We need 100,000 covers a year for a toy quadcopter's electronics and hinge. It is the face of the toy, so it should look fast, weigh little and survive falls.

Datum: on the floor, midway between rotors, y aft, z up, in mm. The rim sits on a pan at z 21 whose left half runs through (3.3, -27.8), (5.5, -23.8), (6.4, -17.4), (12.4, -7.8), (20.3, -4.3), (20.3, 6.6), (12.5, 8.2), (7, 15.8), (5.9, 21) and (3.8, 25.6).

- Ribs on the pan, 1 high, stand just inside the rim.
- Screws, 1.4 diameter, come from below at (±12.8, 2.2). They clamp at z 22.4 and reach z 25.4.
- Shafts of 3.2 diameter cross both flanks at y ±12.7, z 24.7, with motor leads beneath them.
- Lamps lie at (±7.9, -10.1), z 25.5.
- Contents reach z 29, falling to 27.7 at y 20.4 and 26.3 at y 23.7.

Motor switches inside give off heat.

A visible, light shell with crisp edges suits ABS, moulded in its colour. The wall is 0.95 mm. A raised back runs from nose to tail over the tall contents, and lower shoulders spread out over the pan, so height is spent only where it is needed.

Flanks lean 3 degrees, which frees the shell from its mould. Four arches, 4.8 mm wide and open at the rim, let it drop over the shafts and their leads. Two bosses inside the shoulders end at z 22.4 and take the screws in 1.1 mm pilot holes, so no fastener shows from above.

Three slots on each shoulder let warm air out. Two dished 1.2 mm holes show the lamps. Both are formed where core and cavity meet, so neither needs a slide or drilling.

CAD program (build123d, mm):

```python
"""Canopy."""

import functools
import math
from build123d import *

SHAFT_Y = 12.7
CANOPY_Z, CANOPY_WALL, CANOPY_DRAFT, CANOPY_TAIL = 21, 0.95, 3, 25.6
BACK_ROWS = [  # y; half width and height of the top band's edge; its crown; half width and height of the crease below it
    (26.5, 2.6, 26.3, 0.4, 3.2, 25.6),
    (21, 3.1, 28.7, 0.4, 5.6, 27.1),  # the tail breaks here into flat facets
    (15, 3.3, 30.3, 0.45, 6.7, 28.0),
    (8, 3.4, 31.4, 0.5, 6.8, 28.8),
    (0, 3.4, 31.8, 0.5, 6.8, 29.3),
    (-8, 3.4, 31.6, 0.5, 6.7, 29.0),
]
NOSE_ROWS = [
    BACK_ROWS[-1],
    (-13, 3.4, 30.9, 0.5, 6.5, 28.4),
    (-17.5, 3.4, 30.0, 0.5, 6.2, 27.4),
    (-21, 3.4, 29.1, 0.5, 5.9, 25.5),
    (-23.5, 3.4, 27.7, 0.6, 5.6, 22.6),
    (-26, 3.4, 24.0, 0.8, 5.3, 18.4),
    (-29.2, 3.4, 18.7, 0.9, 5.0, 13.0),
]
SHOULDER_PLAN = [(5.1, -19.6), (12.4, -7.8), (20.3, -4.3), (20.3, 6.6), (12.5, 8.2), (5.3, 18.4)]
SHOULDER_ROWS = [(-21, 25.5), (-10, 28.3), (0, 28.9), (10, 28.3), (20, 26.4)]  # y; height where it meets the back
SHOULDER_ROOT, SHOULDER_KNEE, SHOULDER_MID, SHOULDER_TIP = 5.5, (12, 27.3), (16.5, 26.3), (21, 24.8)
SHOULDER_CORNER, SHOULDER_EDGE = 1, 0.5
BLISTER_FOOT, BLISTER_FOOT_Z = [(7.5, -8), (14.6, -3.8), (14.6, 4.6), (7.5, 10)], 26.5
BLISTER_TOP, BLISTER_TOP_Z = [(7.6, -6), (11.5, -1.6), (11.5, 3), (7.6, 8)], 28.3
VENT_X, VENT_L, VENT_W, VENT_Y, VENT_PITCH, VENT_SWEEP = 16.7, 4.5, 1.3, 1, 2.8, 6
LAMP_AT, LAMP_D, LAMP_RIM_D, LAMP_RIM_Z = (7.9, -10.5), 1.2, 2.2, 27.9
ARCH_W, ARCH_TOP = 4.8, 26.7
CANOPY_SCREW, CANOPY_SEAT = (12.8, 2.2), 22.4
CHASSIS_WALL = 1
POST_D = 3
PILOT_D = 1.1
SCREW_L = 4
LOW = (Align.CENTER, Align.CENTER, Align.MIN)


def tan(degrees):
    return math.tan(math.radians(degrees))


def pair(at):
    return [(at[0], at[1]), (-at[0], at[1])]


def anticlockwise(points):
    turn = sum(a[0] * b[1] - a[1] * b[0] for a, b in zip(points, [*points[1:], points[0]]))
    return list(points) if turn > 0 else list(points)[::-1]


def inset(points, by):
    """The outline with each side moved inward."""
    corners, out = [Vector(p) for p in anticlockwise(points)], []
    for before, at, after in zip([corners[-1], *corners], corners, [*corners[1:], corners[0]]):
        a, b = (Vector(0, 0, 1).cross(v.normalized()) for v in (at - before, after - at))
        moved = at + (a + b) * (by / (1 + a.dot(b)))
        out.append((moved.X, moved.Y))
    return out


def outline(points, plane=Plane.XY, corner=0):
    """A flat face through the points, facing along the plane's normal."""
    with BuildSketch(plane) as sketch:
        Polygon(*anticlockwise(points), align=None)
        if corner:
            fillet(sketch.vertices(), corner)
    return sketch.sketch


def even_rows(rows, count):
    """So many rows at even steps, on smooth curves through the given ones."""
    rates = [[(v - u) / (b[0] - a[0]) for u, v in zip(a, b)] for a, b in zip(rows, rows[1:])]
    slopes = [rates[0], *([2 * p * q / (p + q) if p * q > 0 else 0 for p, q in zip(a, b)] for a, b in zip(rates, rates[1:])), rates[-1]]
    out = []
    for i in range(count):
        y = rows[0][0] + (rows[-1][0] - rows[0][0]) * i / (count - 1)
        k = min(sum(row[0] > y for row in rows[1:]), len(rows) - 2)
        h = rows[k + 1][0] - rows[k][0]
        t = (y - rows[k][0]) / h
        out.append([(1 + 2 * t) * (1 - t) ** 2 * a + t * (1 - t) ** 2 * h * p + t * t * (3 - 2 * t) * b + t * t * (t - 1) * h * q for a, b, p, q in zip(rows[k], rows[k + 1], slopes[k], slopes[k + 1])])
    return out


def inset_rows(rows, wall):
    """The rows of the back, moved in square to its skin."""
    out = []
    for k, (y, top, top_z, crown, crease, crease_z) in enumerate(rows):
        before, after = rows[max(k - 1, 0)], rows[min(k + 1, len(rows) - 1)]
        slope = math.atan((after[2] - before[2]) / (after[0] - before[0]))
        out.append((y + wall * math.sin(slope), top - 0.35 * wall, top_z - wall * math.cos(slope), crown, crease - wall, crease_z - 0.45 * wall * math.cos(slope)))
    return out


def across(y):
    return Plane((0, y, 0), x_dir=(1, 0, 0), z_dir=(0, -1, 0))


@functools.cache
def canopy_body(wall=0.0):
    """The canopy as a solid, or what lies a wall's thickness inside it; it runs on below the rim."""
    foot, joint = 10, len(BACK_ROWS)
    rows = inset_rows(BACK_ROWS + even_rows(NOSE_ROWS, 15)[1:], wall)
    with BuildPart(mode=Mode.PRIVATE) as back:
        for run in (rows[:2], rows[1:joint], rows[joint - 1 :]):
            for y, top, top_z, crown, crease, crease_z in run:
                base = crease + (crease_z - foot) * tan(CANOPY_DRAFT)
                with BuildSketch(across(y)):
                    with BuildLine():
                        Polyline((-top, top_z), (-crease, crease_z), (-base, foot), (base, foot), (crease, crease_z), (top, top_z))
                        ThreePointArc((top, top_z), (0, top_z + crown), (-top, top_z))
                    make_face()
            loft()
        split(bisect_by=Plane((0, CANOPY_TAIL - wall, CANOPY_Z), z_dir=(0, 1, tan(2 * CANOPY_DRAFT))), keep=Keep.BOTTOM)
    with BuildPart(mode=Mode.PRIVATE) as roof:
        knee, mid, tip = ((x, z - 1.03 * wall) for x, z in (SHOULDER_KNEE, SHOULDER_MID, SHOULDER_TIP))
        for y, root_z in SHOULDER_ROWS:
            root = (SHOULDER_ROOT, root_z - 1.05 * wall)
            middle = (0, root[1] + 0.3)
            with BuildSketch(across(y)):
                with BuildLine():
                    Polyline(tip, (tip[0], foot), (0, foot), middle)
                    Spline(middle, root, knee, mid, tip)
                make_face()
        loft()
    with BuildPart(mode=Mode.PRIVATE) as shoulder:
        plan = [*SHOULDER_PLAN, (0.5, SHOULDER_PLAN[-1][1]), (0.5, SHOULDER_PLAN[0][1])]
        loft([outline(inset(plan, wall + rise * tan(CANOPY_DRAFT)), Plane.XY.offset(CANOPY_Z + rise), SHOULDER_CORNER) for rise in (-2, 10)], ruled=True)
        add(roof.part, mode=Mode.INTERSECT)
        if not wall:
            fillet(shoulder.faces().sort_by(Axis.Z)[-1].edges(), SHOULDER_EDGE)
        loft([outline(BLISTER_FOOT, Plane.XY.offset(BLISTER_FOOT_Z - 1.1 * wall)), outline(BLISTER_TOP, Plane.XY.offset(BLISTER_TOP_Z - 1.1 * wall))], ruled=True)
    with BuildPart() as body:
        add(back.part)
        add(shoulder.part)
        mirror(shoulder.part, Plane.YZ)
    return body.part


def arch(end, grow=0.0):
    """The opening in both flanks for a cross shaft and the leads."""
    half, spring = ARCH_W / 2 + grow, ARCH_TOP - ARCH_W / 2
    with BuildSketch(Plane.YZ) as sketch:
        with BuildLine():
            y, splay = end * SHAFT_Y, (spring - CANOPY_Z + 1) * tan(CANOPY_DRAFT)
            Polyline((y - half, spring), (y - half - splay, CANOPY_Z - 1), (y + half + splay, CANOPY_Z - 1), (y + half, spring))
            ThreePointArc((y + half, spring), (y, ARCH_TOP + grow), (y - half, spring))
        make_face()
    return sketch.sketch


with BuildPart(mode=Mode.PRIVATE) as room:
    add(canopy_body(CANOPY_WALL))
    with Locations(*((x, y, CANOPY_SEAT) for x, y in pair(CANOPY_SCREW))):  # screw bosses
        Cone(POST_D / 2 - 0.1, POST_D / 2, 6, align=LOW, mode=Mode.SUBTRACT)
with BuildPart() as part:
    add(canopy_body())
    split(bisect_by=Plane.XY.offset(CANOPY_Z))
    add(room.part, mode=Mode.SUBTRACT)
    for end in (1, -1):
        extrude(arch(end), SHAFT_Y + 1, both=True, mode=Mode.SUBTRACT)
    with BuildSketch(Plane.XY.offset(CANOPY_SEAT + 1)):  # three vents on each shoulder
        for side in (1, -1):
            with Locations(*((side * VENT_X, VENT_Y + k * VENT_PITCH) for k in (-1, 0, 1))):
                RectangleRounded(VENT_L, VENT_W, 0.2, rotation=side * VENT_SWEEP)
    extrude(amount=6, mode=Mode.SUBTRACT)
    with Locations(*((x, y, LAMP_RIM_Z) for x, y in pair(LAMP_AT))):  # the lamps shine through two dished holes
        Cylinder(LAMP_D / 2, 4, mode=Mode.SUBTRACT)
        Cone(LAMP_D / 2 - 0.1, LAMP_RIM_D / 2 + 0.4, 1.6, mode=Mode.SUBTRACT)
    with Locations(*((x, y, CANOPY_SEAT) for x, y in pair(CANOPY_SCREW))):
        Cylinder(PILOT_D / 2, SCREW_L - CHASSIS_WALL + 0.6, align=LOW, mode=Mode.SUBTRACT)

result = part.part
```
